A trolley's handle tilts to suit the walker and must lock at each setting. This lever locks it, and fingers release it by squeezing it up against the handle. From the tilt axis, x runs toward the grips along the handle and y up from it (mm).

- Fixed quadrant, 32 wide, with notches from radius 23.4 to 28. They are 3.4 wide at the root, and each flank opens by 8°. That holds in the quadrant's middle plane; as cast, each flank falls back by 0.6° from there to both ends. The working notch lies 29° below x.
- The lever swings on a 6 mm pin between two lugs, 46 apart, on the handle. The pin's place is free within x 30 to 38, y 5 to 12.
- The handle's flat underside is at y 22.3.
- A spring at x 48, 7 across and 13.5 long when fitted, presses it down from there.
- Hands put 51 N m on the joint.
- Outdoors; 5,000 a year.

At a mean notch radius of 25.7 mm, 51 N m becomes 2.0 kN on the tooth. I put the pin at x 34.1, y 8.5, on the tangent through the tooth, so this force runs straight into the pin and hardly turns the lever. The notch's 8° flanks still push outward a little; that needs a friction of 0.14, with the spring to help, and is to be tested when wet.

The tooth is as wide as the quadrant, 32 mm, and sees about 15 MPa when it bears over all of that. It stops 0.5 mm short of the root, so it seats on its flanks without play. Flanks left as cast would bear only in the middle: 0.6° of draft on both tooth and notches, from their middle planes, would leave gaps of 0.3 mm a flank at the ends. The middle would then be crushed until a strip about 3 mm wide carried the 2.0 kN, at A380's yield of 160 MPa. So the tooth's flanks are cast with 0.4 mm of stock and milled straight across the 32 mm. That closes only half of each gap; the notches' draft makes the other half, and while it stays, the middle is still crushed to the same 3 mm strip. I therefore ask the quadrant's designer to give the notches' flanks 0.4 mm of stock too, and to mill them straight across, still 3.4 mm wide at the root and opening by 8°.

From the pin a tail runs under the handle to x 63. Squeezed through 12.5°, it meets the underside, and the tooth has then cleared the quadrant by 0.8 mm. A peg on the tail carries the spring. Die casting in A380 gives all this in one piece, parted in its middle plane; the 6.1 mm bore is drilled, and the tooth's flanks are milled.

CAD program (build123d, mm):

```python
"""Console pawl."""

import math
from functools import cache
from build123d import *

DRAFT = 1  # degrees
RIB_DRAFT = 0.6
STOCK = 0.4  # on cast faces that are machined
CONSOLE_HALF = 22
LUG_SEAT = 22.3
QUADRANT_R, QUADRANT_ROOT, QUADRANT_HALF, QUADRANT_NOTCH, QUADRANT_FLANK = 28, 23.4, 16, 3.4, 8
PAWL_TOOTH = -29
PAWL_REACH = 24
PAWL_SWING = 12.5
PAWL_PIN = 6
PAWL_TAIL, PAWL_TAIL_TOP, PAWL_SPRING_AT = 63, 8.8, 48


def both_sides(half):
    return [*half, *((p[0], -p[1], *p[2:]) for p in reversed(half))]


def polar(r, angle, about=(0, 0)):
    return about[0] + r * math.cos(math.radians(angle)), about[1] + r * math.sin(math.radians(angle))


def swung(points, angle, about=(0, 0)):
    """The points turned about the origin, which then moves to about."""
    return [(*polar(p[1], angle + 90, polar(p[0], angle, about)), *p[2:]) for p in points]


def corners(points):
    """Each corner with its radius and the directions in and out of it."""
    spots = [Vector(p[0], p[1]) for p in points]
    return [(p, points[k][2] if len(points[k]) > 2 else 0, (p - spots[k - 1]).normalized(), (spots[(k + 1) % len(spots)] - p).normalized())
            for k, p in enumerate(spots)]


def inset(points, by):
    hand = math.copysign(1, sum(a[0] * b[1] - b[0] * a[1] for a, b in zip(points, [*points[1:], points[0]])))
    moved = []
    for p, radius, a, b in corners(points):
        q = p + Vector(-a.Y - b.Y, a.X + b.X) * (hand * by / (1 + a.dot(b)))
        moved.append((q.X, q.Y, radius and max(radius - by * hand * math.copysign(1, a.cross(b).Z), 0.3)))
    return moved


def outline(points, z=0, plane=Plane.XY):
    bends = []
    for p, radius, a, b in corners(points):
        half = math.radians(a.get_angle(b)) / 2
        crest = p + (b - a).normalized() * (radius / math.cos(half) - radius) if radius else None
        bends.append((p - a * (radius * math.tan(half)), crest, p + b * (radius * math.tan(half))))
    edges = []
    for (start, crest, end), (onward, _, _) in zip(bends, [*bends[1:], bends[0]]):
        if crest is not None:
            edges.append(Edge.make_three_point_arc(start, crest, end))
        if (onward - end).length > 1e-5:
            edges.append(Edge.make_line(end, onward))
    return Face(Wire(edges)).moved(plane.offset(z).location)


def slope(angle):
    return math.tan(math.radians(angle))


def lofted(*levels, plane=Plane.XY):
    """The solid through outlines (z, points)."""
    return Solid.make_loft([outline(points, z, plane).outer_wire() for z, points in levels], ruled=True)


def prism(points, z0, z1, draft=DRAFT, plane=Plane.XY):
    """It has its size at z0 and narrows toward z1."""
    if draft:
        return lofted((z0, points), (z1, inset(points, abs(z1 - z0) * slope(draft))), plane=plane)
    return Solid.extrude(outline(points, z0, plane), plane.z_dir * (z1 - z0))


def peg(at, d, z0, z1, draft=DRAFT, plane=Plane.XY):
    foot = Plane(plane.from_local_coords((at[0], at[1], z0)), plane.x_dir, plane.z_dir * (z1 - z0))
    high = abs(z1 - z0)
    return Solid.make_cone(d / 2, d / 2 - high * slope(draft), high, foot) if draft else Solid.make_cylinder(d / 2, high, foot)


def pad(points, z0, z1, draft=DRAFT, plane=Plane.XY, mode=Mode.ADD):
    add([prism(p, z0, z1, draft, plane) for p in (points if isinstance(points[0], list) else [points])], mode=mode)


def boss(places, d, z0, z1, draft=DRAFT, plane=Plane.XY, mode=Mode.ADD):
    add([peg(at, d, z0, z1, draft, plane) for at in places], mode=mode)


def hole(places, d, z0, z1, draft=0, plane=Plane.XY):
    boss(places, d, z0, z1, draft, plane, Mode.SUBTRACT)


PAWL_ROW = (QUADRANT_R + QUADRANT_ROOT) / 2
PAWL_AT = swung([(PAWL_ROW, PAWL_REACH)], PAWL_TOOTH)[0]


def quadrant_notch(inner, outer, spare=0):
    """Along +x, between two radii; spare is added at each flank."""
    return both_sides([(r, QUADRANT_NOTCH / 2 + spare + (r - QUADRANT_ROOT) * slope(QUADRANT_FLANK)) for r in (outer, inner)])


@cache
def console_pawl_casting():
    """About the console's axis, y up. Squeezing its tail against the handle lifts the tooth out."""
    tooth, top, (x, y) = quadrant_notch(QUADRANT_ROOT + 0.5, QUADRANT_R + 0.5, STOCK), PAWL_TAIL_TOP, PAWL_AT
    arm = [*tooth[::-1], (27.2, 10), (23.2, 17.6), (PAWL_ROW, PAWL_REACH), (31, PAWL_REACH), (33.5, 11, 20), (33.5, -3, 2)]
    toe = swung([(PAWL_TAIL - x - 5.5 + along, LUG_SEAT - y) for along in (2, -2)], -PAWL_SWING, PAWL_AT)
    tail = [(x, top - 5.5), (PAWL_TAIL, top - 4, 3), *toe, (toe[1][0], top, 1), (x, top)]
    with BuildPart() as pawl:
        pad([swung(arm, PAWL_TOOTH), tail], 0, QUADRANT_HALF, RIB_DRAFT)
        boss([PAWL_AT], 11.6, 0, LUG_Y - 0.3)
        hole([PAWL_AT], PAWL_PIN - 0.4, LUG_Y, 0, DRAFT)
        mirror(about=Plane.XY)
        boss([(PAWL_SPRING_AT, 0)], 5, 1 - top, -top - 2.5, 10, Plane.XZ)  # carries the spring
    return pawl.part


LUG_Y = CONSOLE_HALF + 1

with BuildPart() as pawl:
    add(console_pawl_casting())
    hole([PAWL_AT], PAWL_PIN + 0.1, -LUG_Y, LUG_Y)
    with BuildPart(mode=Mode.SUBTRACT):  # the tooth's flanks are milled straight across; the cutter just enters the arm
        pad(swung(quadrant_notch(QUADRANT_ROOT, QUADRANT_R + 0.8, 2), PAWL_TOOTH), -LUG_Y, LUG_Y, 0)
        pad(swung(quadrant_notch(QUADRANT_ROOT, QUADRANT_R + 0.8), PAWL_TOOTH), -LUG_Y, LUG_Y, 0, mode=Mode.SUBTRACT)

result = pawl.part
```
